This piece closes a window robot's suction duct and two gear cases. 60,000 a year; damp air at 3 kPa below ambient. Datum: glass under the robot's centre, X lengthwise, Z outward; mm.

- Chassis face: Z 38.5; 3.1 peg holes (57, -23.5), (-53.2, 20.3). Gasketed duct X ±45.5, Y ±14; flues X -20 to 5, Y 16 to 37.4, and opposite.
- Disc axes: X ±73.5; bearings 13 x 5 from Z 43.5, thrust 52 N outward.
- Drive frame: origin on disc axis, u turned 71° from X; second drive half a turn round. Wheel radius 21, 8 wide. Worm at u 25, Z 38.5; bearings 13 x 5 from v -19.5 and 11.5. Motor 25 across, with its front plate, from v 19.5 to 69. Screws (43, 25.6), (25, -26.5), (-25.1, -13.9).
- Fan: eye 24.4 across; hood screws (±33.5, ±21), pegs ±(38.5, -10); outlets at radius 29 outward, 84 to 119°, and opposite.
- Board: underside Z 55.5; holes (-43, ±31), (-104, ±31).
- Battery: 36 square pad at X 73.5, Z 50.5.
- Pressure hose: 3 bore, at (-41.5, 0).

One piece has to seal the duct, hold bearings and carry the fan, so I mould it in ABS as a 2 mm plate with raised gear cases.

It parts on the worms' axis. Each worm bearing then gets a half seat here and the other half in the chassis, and the drives drop in from above.

The disc bearings sit in 13.08 mm bores, a slip fit, so that the cover comes off without loading the balls. Moulded to ±0.07 mm, a 13.03 mm bore could come out at 12.96 mm and grip its bearing by 0.04 mm. 13.08 mm leaves 0.01 mm of play at the tightest and about 0.15 mm at the loosest. A land 3 mm long guides each bearing, with a 5° lead-in below it, and 0.3 mm is left above for float. The bore's end stops the bearing if the thrust ever shifts it.

The fan's eye runs in a 25.6 mm hole with 0.6 mm all round. Two pegs at unlike angles allow the cover on one way only.

Three posts and a peg carry the board. A grid of ribs 2.5 mm high stiffens each case top, and one grid takes the battery pad. A 3.4 mm nipple takes the pressure hose.

The part in CadQuery (millimetres):

```python
"""Gear cover."""

import math
import cadquery as cq

WALL = 2
THIN_WALL = 1.5
RIB = 1.2
DRAFT = 0.6
SHUT_OFF_DRAFT = 3
LEAD_IN = 0.4
BIG_CLEAR = 3.4
SMALL_SCREW = (2.2, 6.5, 4.2, 1.8)
SMALL_PILOT = 1.75
SMALL_BOSS = 4.8
DISC_X = 73.5
PEG_D = 3
PEG_H = 3
FLUE_X, FLUE_Y, FLUE_R = (-20, 5), 37.4, 2  # the chassis's walls round each exhaust flue keep the damp air out of the housing
DRIVE_ANGLE = 71
MODULE = 1
TEETH = 40
WORM_PITCH_D = 10
WORM_SHOULDERS = (-14.5, 11.5)
END_PLAY = 0.1
WORM_X = (MODULE * TEETH + WORM_PITCH_D) / 2
SPLIT_Z = 38.5  # chassis and cover meet on the worm's axis
POCKET_R, CASE_TOP_Z, TROUGH = 22, 48, 7.5
SEAT_Y, SEAT_WALL, SHOULDER_D = 13, 2.7, 11
THRUST_Y = 21  # the far bearing lies between two walls, and takes the worm's thrust both ways
SMALL_BEARING = (6, 13, 5, 8.2)
SEAT_PLAY = 0.08  # more than the 0.07 by which a moulded bore may come out small
SEAT_LAND = 3
END_FLOAT = 0.3
UPPER_BEARING_Z = 43.5
SOCKET_TOP_Z = 50.5
SHAFT_TOP_Z = UPPER_BEARING_Z + SMALL_BEARING[2]
GEARHEAD_D = 25
MOTOR_FACE_Y = 21
HUMP_Y = (14.5, 58)
CRADLE_PLAY = 0.2
PLATE_T = 1.5
CASE_BOSS_R = 28.7
CASE_SCREWS = [(43, 25.6), (WORM_X, -26.5), (-25.1, -13.9)]
CASE_PEG_ANGLES = (-125, 45)  # unlike, so that the cover fits one way only
GATE_TAB = (106, 112, 12.5, 17.5)  # on the cover
DUCT_Y = 14
COVER_Z = SPLIT_Z + WALL
INLET_D = 25.6
IMPELLER_R = 32
VOLUTE = [(33.2, -60), (33.8, 6), (34.4, 72), (37.2, 96), (39.5, 120)]  # radius and angle along each of its two halves, from the tongue to the end of the diffuser
OUTLET = (29, 84, 119)  # in the cover, under each diffuser: inner radius, and angles
HOOD_EARS, HOOD_PEG = [(33.5, 21), (33.5, -21), (-33.5, 21), (-33.5, -21)], (38.5, -10)
SPIGOT_D = 3.4
SPIGOT_BORE = 1.5
SPIGOT_H = 5.5
BOARD_Z = 55.5
BOARD_POSTS, BOARD_PEG, BOARD_HOLE = [(-43, 31), (-104, 31), (-104, -31)], (-43, -31), 2.5
SENSOR_AT = (-41.5, 0)
ORIGIN = (0, 0)


def polar(r, angle, about=ORIGIN):
    return (about[0] + r * math.cos(math.radians(angle)), about[1] + r * math.sin(math.radians(angle)))


def both(points):
    """The points, and the same half a turn round the body's centre."""
    return [*points, *((-x, -y) for x, y in points)]


def spot(place, x, y):
    return (place * cq.Location((x, y, 0))).toTuple()[0]


UPPER, LOWER = (DISC_X, 0), (-DISC_X, 0)
HALF_TURNS = [cq.Location((0, 0, 0), (0, 0, 1), angle) for angle in (0, 180)]
DRIVES = [turn * cq.Location((DISC_X, 0, 0), (0, 0, 1), DRIVE_ANGLE) for turn in HALF_TURNS]
COVER_SCREWS = [spot(drive, *screw)[:2] for drive in DRIVES for screw in CASE_SCREWS]
COVER_PEGS = [polar(CASE_BOSS_R, angle, axis) for angle, axis in zip(CASE_PEG_ANGLES, (UPPER, LOWER))]


def placed(body, places):
    """Copies of the body at each of the places."""
    return cq.Workplane().newObject([shape.moved(place) for place in places for shape in body.vals()])


def block(x0, x1, y0, y1, z0=SPLIT_Z, z1=COVER_Z, draft=0):
    """A block that has its full size at height z0 and narrows toward z1."""
    return cq.Workplane(origin=((x0 + x1) / 2, (y0 + y1) / 2, z0)).rect(x1 - x0, y1 - y0).extrude(z1 - z0, taper=draft)


def lug(a, b, width):
    """A bar with round ends from a to b."""
    dx, dy = b[0] - a[0], b[1] - a[1]
    return (
        cq.Workplane(origin=((a[0] + b[0]) / 2, (a[1] + b[1]) / 2, SPLIT_Z))
        .slot2D(math.hypot(dx, dy) + width, width, math.degrees(math.atan2(dy, dx)))
        .extrude(WALL)
    )


def drafted(sketch, root, tip, draft=DRAFT):
    """A prism that has the sketch at height root and narrows toward tip."""
    return cq.Workplane(origin=(0, 0, root)).placeSketch(sketch).extrude(tip - root, taper=draft)


def cones(points, d, root, tip, draft=DRAFT):
    """Round bosses or core pins of diameter d at their tips."""
    height = abs(tip - root)
    grow, way = height * math.tan(math.radians(draft)), cq.Vector(0, 0, math.copysign(1, tip - root))
    return cq.Workplane().newObject(
        [cq.Solid.makeCone(d / 2 + grow, d / 2, height, cq.Vector(x, y, root), way) for x, y in points]
    )


def cylinders(points, d, z0, z1):
    return cq.Workplane(origin=(0, 0, z0)).pushPoints(points).circle(d / 2).extrude(z1 - z0)


def pilots(points, d, mouth, end):
    """Cored holes, of diameter d 3 mm below the mouth."""
    taper = 2 * (abs(end - mouth) - 3) * math.tan(math.radians(DRAFT))
    return cones(points, d - taper, mouth, end)


def lying(d, y0, y1):
    """A cylinder on the worm's axis."""
    return cq.Workplane("XZ", origin=(WORM_X, y1, SPLIT_Z)).circle(d / 2).extrude(y1 - y0)


def case_outline():
    """The outside of the wheel's pocket, the worm's trough and the thrust bearing's box."""
    side = TROUGH + WALL
    return (
        cq.Sketch()
        .circle(POCKET_R + WALL)
        .push([(WORM_X + (side - 12) / 2, 0)])
        .rect(side + 12, 2 * (SEAT_Y + SEAT_WALL))
        .push([(WORM_X, -THRUST_Y / 2)])
        .rect(2 * side, THRUST_Y)
        .clean()
    )


def hollow_case(cover, floor):
    """Cuts the gear cases' rooms from the split to that height, and the half seats of the worm's bearings."""
    _, outside, width, _ = SMALL_BEARING
    pocket = (
        cq.Sketch()
        .circle(POCKET_R)
        .push([(WORM_X + (TROUGH - 12) / 2, 0)])
        .rect(TROUGH + 12, 2 * SEAT_Y)
        .clean()
    )
    for room in (
        drafted(pocket, SPLIT_Z, floor),
        block(WORM_X - TROUGH, WORM_X + TROUGH, SEAT_WALL - THRUST_Y, -SEAT_Y - SEAT_WALL, SPLIT_Z, floor, DRAFT),
        lying(SHOULDER_D, -THRUST_Y - 1, -SEAT_Y + 1),
        lying(outside, WORM_SHOULDERS[0] - width - END_PLAY, WORM_SHOULDERS[0] + END_PLAY),
        lying(outside, SEAT_Y - 1, MOTOR_FACE_Y - PLATE_T),
    ):
        cover = cover.cut(placed(room, DRIVES))
    return cover


def volute(grow):
    """Two spirals, each of which widens from its tongue to a diffuser over an outlet."""
    outline = cq.Workplane().moveTo(*polar(*VOLUTE[0]))
    for turn in (0, 180):
        points = [polar(r, angle + turn) for r, angle in VOLUTE]
        outline = (
            outline.threePointArc(points[1], points[2])
            .threePointArc(points[3], points[4])
            .lineTo(-points[0][0], -points[0][1])
        )
    face = cq.Face.makeFromWires(outline.close().val())
    corners = sorted(face.Vertices(), key=lambda v: v.Center().Length)[-2:]
    wire = face.fillet2D(WALL, corners).outerWire()
    return cq.Workplane().newObject([wire]).toPending().offset2D(grow).extrude(WALL).translate((0, 0, SPLIT_Z))


def cover_body():
    """The gear cover before it is hollowed."""
    hump = GEARHEAD_D / 2 + WALL
    cover = (
        volute(WALL)
        .union(placed(
            block(FLUE_X[0] - 3.5, FLUE_X[1] + 3.5, 0, FLUE_Y + 3.5).edges("|Z").fillet(FLUE_R + 3.5),
            HALF_TURNS,
        ))
        .union(block(-DISC_X, DISC_X, -DUCT_Y - 3.5, DUCT_Y + 3.5))
        .union(block(*GATE_TAB))
    )
    for screw in HOOD_EARS:
        cover = cover.union(lug(ORIGIN, screw, 7))
    for x, y in COVER_SCREWS[2::3] + COVER_PEGS + BOARD_POSTS:
        cover = cover.union(lug((math.copysign(DISC_X, x), 0), (x, y), 7))

    screw_plate = (
        block(WORM_X, CASE_SCREWS[0][0] + 3.5, HUMP_Y[0] + 2, CASE_SCREWS[0][1] + 3.5)
        .edges("|Z").fillet(3)
    )
    screw_ear = (
        cq.Workplane(origin=(0, 0, SPLIT_Z))
        .polyline([(WORM_X - 9, 2 - THRUST_Y), (WORM_X, CASE_SCREWS[1][1] - 7.5), (WORM_X + 9, 2 - THRUST_Y)])
        .close()
        .extrude(WALL)
        .edges("|Z and <Y").fillet(3.5)
        .edges("|Z and >Y").fillet(0.5)
    )
    gearhead_hump = lying(2 * hump, HUMP_Y[0] - 1, HUMP_Y[1] + 1).intersect(
        block(WORM_X - hump - 1, WORM_X + hump + 1, *HUMP_Y, SPLIT_Z, SPLIT_Z + hump + 1, 3)
    )
    for body in (
        screw_plate,
        screw_ear,
        drafted(case_outline(), SPLIT_Z, CASE_TOP_Z),
        block(WORM_X - TROUGH - 1, WORM_X + TROUGH + 1, -THRUST_Y - 0.5, -SEAT_Y, SPLIT_Z, CASE_TOP_Z, SHUT_OFF_DRAFT),
        gearhead_hump,
        cones([ORIGIN], SMALL_BEARING[1] + 2 * WALL, CASE_TOP_Z, SOCKET_TOP_Z),
    ):
        cover = cover.union(placed(body, DRIVES))

    for x, _ in (UPPER, LOWER):  # stiffening grid, which also carries the battery
        for a in (-12, 12):
            cover = cover.union(block(x + a - RIB / 2, x + a + RIB / 2, -16, 16, CASE_TOP_Z, SOCKET_TOP_Z))
            cover = cover.union(block(x - 16, x + 16, a - RIB / 2, a + RIB / 2, CASE_TOP_Z, SOCKET_TOP_Z))
    return cover


def make_gear_cover():
    seat, face = SMALL_BEARING[1], MOTOR_FACE_Y - 0.3
    cover = (
        cover_body()
        .union(cones(BOARD_POSTS, SMALL_BOSS, COVER_Z, BOARD_Z))
        .cut(pilots(BOARD_POSTS, SMALL_PILOT, BOARD_Z, BOARD_Z - SMALL_SCREW[1]))
        .cut(cones(BOARD_POSTS, SMALL_BOSS - 2 * RIB, SPLIT_Z, BOARD_Z - SMALL_SCREW[1] - THIN_WALL))
        .union(cones([BOARD_PEG], 3.6, CASE_TOP_Z, BOARD_Z))
        .union(cones([BOARD_PEG], BOARD_HOLE - 0.4, BOARD_Z, BOARD_Z + WALL))
    )

    cover = hollow_case(cover, CASE_TOP_Z - WALL)
    cover = cover.union(placed(cones([ORIGIN], seat + 2 * WALL, CASE_TOP_Z - WALL, UPPER_BEARING_Z), DRIVES))
    gearhead_end = lying(GEARHEAD_D + 0.4, SEAT_Y, MOTOR_FACE_Y + 1).intersect(
        block(WORM_X - 14, WORM_X + 14, SEAT_Y + 3.6, MOTOR_FACE_Y + 0.6, SPLIT_Z, SPLIT_Z + 14, DRAFT)
    )
    cradle = lying(GEARHEAD_D + CRADLE_PLAY, face - 1, HUMP_Y[1] + 1).intersect(
        block(WORM_X - 14, WORM_X + 14, face, HUMP_Y[1] + 1, SPLIT_Z, SPLIT_Z + 14, DRAFT)
    )
    for room in (
        cylinders([ORIGIN], seat + SEAT_PLAY, UPPER_BEARING_Z, SHAFT_TOP_Z + END_FLOAT),  # a slip fit: the cover goes on and off without loading the balls
        cones([ORIGIN], seat + SEAT_PLAY, UPPER_BEARING_Z, SHAFT_TOP_Z + END_FLOAT - SEAT_LAND, 5),
        cones([ORIGIN], seat - 3, SHAFT_TOP_Z, SHAFT_TOP_Z + 0.7, 15),
        gearhead_end,
        cradle,
    ):
        cover = cover.cut(placed(room, DRIVES))

    pegs = cylinders(COVER_PEGS, PEG_D, SPLIT_Z, SPLIT_Z - PEG_H).edges("<Z").chamfer(LEAD_IN)
    inner, start, end = OUTLET
    outlet = (
        cq.Workplane(origin=(0, 0, SPLIT_Z))
        .polyline([ORIGIN, *(polar(2 * IMPELLER_R, a) for a in (start, (start + end) / 2, end))])
        .close()
        .extrude(WALL)
        .cut(cylinders([ORIGIN], 2 * inner, SPLIT_Z, COVER_Z))
        .intersect(volute(-0.2))
    )
    return (
        cover.union(pegs)
        .cut(cylinders(COVER_SCREWS + HOOD_EARS, BIG_CLEAR, SPLIT_Z, COVER_Z))
        .cut(cylinders([ORIGIN], INLET_D, SPLIT_Z, COVER_Z))
        .cut(placed(outlet, HALF_TURNS))
        .union(cylinders(both([HOOD_PEG]), PEG_D, COVER_Z, COVER_Z + WALL))
        .union(cones(both([HOOD_PEG]), PEG_D - 2 * LEAD_IN, COVER_Z + WALL, COVER_Z + PEG_H, 20))
        .union(cones([SENSOR_AT], SPIGOT_D, COVER_Z, COVER_Z + SPIGOT_H, 1))  # the board shuts its hose in
        .cut(cones([SENSOR_AT], SPIGOT_BORE, SPLIT_Z, COVER_Z + SPIGOT_H))
    )


result = make_gear_cover()
```
